Behind a window in a round robot's wall, a panel has to carry the main switch and the charge socket, and to keep dust out round the window. From the window's centre, seen from outside: the window is 38 x 16 mm with 3 mm corners; the panel stands on a ledge 15 below, in two upright grooves 2.4 deep, 2.1 wide at the foot and 2.6 at the top, and 48.2 apart over their bottoms, which end 8 above; a deck lies 30 above; and the wall's inside, curved to a radius of about 161 and leaning inward by 2.5 degrees toward the top, is 5.7 ahead of the grooves' front. The snap-in switch needs a cut-out of 13.5 x 8.5 in a panel of 0.8 to 2 mm (rim 15 x 10.5), the socket a hole for M8 (flange 10, nut 13 across flats behind); a plug may push with 30 N, and 100,000 panels are needed a year.

The switch snaps into at most 2 mm, and a stiffer panel is better for the plug, so I take 2, with a tolerance of +0/-0.1, as a thicker one might not let the snaps spring out. The panel is 48 mm wide and 44.8 high: it slides down the grooves, stands on the ledge and ends 0.2 under the deck, which keeps it in. It needs no screws.

Switch and socket lie side by side at the window's height, 18 mm apart. That keeps both inside the 38 mm and leaves room for the nut beside the switch's body. The switch's cut-out is 13.5 long, just what the switch needs: 0.2 more would take some hold from its snaps.

A plug pushed in with 30 N bends the panel between the grooves with about 270 N mm. Counting only the height that the grooves hold, less the socket's hole, that is 27 MPa, or 30 in a panel of 1.9, which ABS bears.

A collar, 1.5 mm thick, frames the window and reaches forward to 0.3 mm from the wall. Its edge follows the wall's curve and lean, so the gap stays small all round. The grooves widen upward and let the panel lean back a little, which can open the gap to about 0.7 at the collar's top. ABS, moulded flat and parted at the back, gives all of this without a slide.

CAD program (FreeCAD, mm):

```python
"""Port panel. Carries switch and charge socket, so that no wire leads to the shell. It stands in two grooves of the chassis, and the deck keeps it down.
Origin on the panel's front, at the window's centre; seen from outside, x runs to the right, y up and z toward the viewer."""

import math
import FreeCAD as App
import Part
from FreeCAD import Vector

WALL, THIN, RIB = 2.5, 2, 1.5  # housings, inner pieces, ribs
DRAFT = 1
BODY_R, LOW, TOP, LEAN = 164.5, 19, 80, 2.5
SKIN = 2.3
DECK = 74.5
CEILING = DECK - WALL
BRIM_Z = 24.5
PORT_R, PORT_Z, PORT_W, PORT_H, PORT_PITCH = 155.5, 42, 38, 16, 18  # window of switch and charge socket
PORT_PANEL_W = 48
JACK_D = 8  # 5.5 x 2.1 barrel socket, M8 x 1
BRIM_TOP = BRIM_Z + WALL
ROCKER_CUT_L = 13.5  # cut-out length
ROCKER_CUT_W = 8.5  # cut-out width


def tan(degrees):
    return math.tan(math.radians(degrees))


def pad(xs, ys, z0, z1, corner, angle=DRAFT):
    """A rectangle at z0, drafted toward z1."""
    base = outline(xs, ys, z0, corner)
    if not angle:
        return Part.Face(base).extrude(Vector(0, 0, z1 - z0))
    inset = abs(z1 - z0) * tan(angle)
    end = outline(grown(xs, -inset), grown(ys, -inset), z1, corner - inset)
    return Part.makeLoft([base, end], True, True)


def span(width, middle=0):
    return middle - width / 2, middle + width / 2


def grown(limits, by):
    return limits[0] - by, limits[-1] + by


def outline(xs, ys, z, r):
    """A level rectangle with rounded corners."""
    (x0, x1), (y0, y1) = xs, ys
    up = Vector(0, 0, 1)
    return Part.Wire([
        Part.makeLine(Vector(x0 + r, y0, z), Vector(x1 - r, y0, z)),
        Part.makeCircle(r, Vector(x1 - r, y0 + r, z), up, 270, 360),
        Part.makeLine(Vector(x1, y0 + r, z), Vector(x1, y1 - r, z)),
        Part.makeCircle(r, Vector(x1 - r, y1 - r, z), up, 0, 90),
        Part.makeLine(Vector(x1 - r, y1, z), Vector(x0 + r, y1, z)),
        Part.makeCircle(r, Vector(x0 + r, y1 - r, z), up, 90, 180),
        Part.makeLine(Vector(x0, y1 - r, z), Vector(x0, y0 + r, z)),
        Part.makeCircle(r, Vector(x0 + r, y0 + r, z), up, 180, 270),
    ])


def bore(d, x, depth, lead):
    """A straight hole down from the front, with a lead-in."""
    hole = Part.makeCylinder(d / 2, depth, Vector(x, 0, -depth))
    mouth = Part.makeCone(d / 2, d / 2 + lead, lead, Vector(x, 0, -lead))
    return hole.fuse(mouth)


panel = pad(span(PORT_PANEL_W), (BRIM_TOP - PORT_Z, CEILING - 0.2 - PORT_Z), -THIN, 0, 1, 0)

# collar behind the shell's window
collar = pad(grown(span(PORT_W), RIB), grown(span(PORT_H), RIB), 0, BODY_R - PORT_R, 3 + RIB)
collar = collar.cut(pad(span(PORT_W), span(PORT_H), 0, BODY_R - PORT_R, 3, -DRAFT))

# the shell's inside, with its axis upright behind the panel
shell_r = BODY_R - SKIN - 0.3
inside = Part.makeCone(shell_r, shell_r - (TOP - LOW) * tan(LEAN), TOP - LOW,
                       Vector(0, LOW - PORT_Z, -PORT_R), Vector(0, 1, 0))
panel = panel.fuse(collar.common(inside)).removeSplitter()

rocker = Part.makeBox(ROCKER_CUT_L, ROCKER_CUT_W, THIN,
                      Vector(-PORT_PITCH / 2 - ROCKER_CUT_L / 2, -ROCKER_CUT_W / 2, -THIN))
panel = panel.cut(rocker)
panel = panel.cut(bore(JACK_D + 0.2, PORT_PITCH / 2, THIN, 0.3))

result = panel.removeSplitter()
Part.show(result)
```
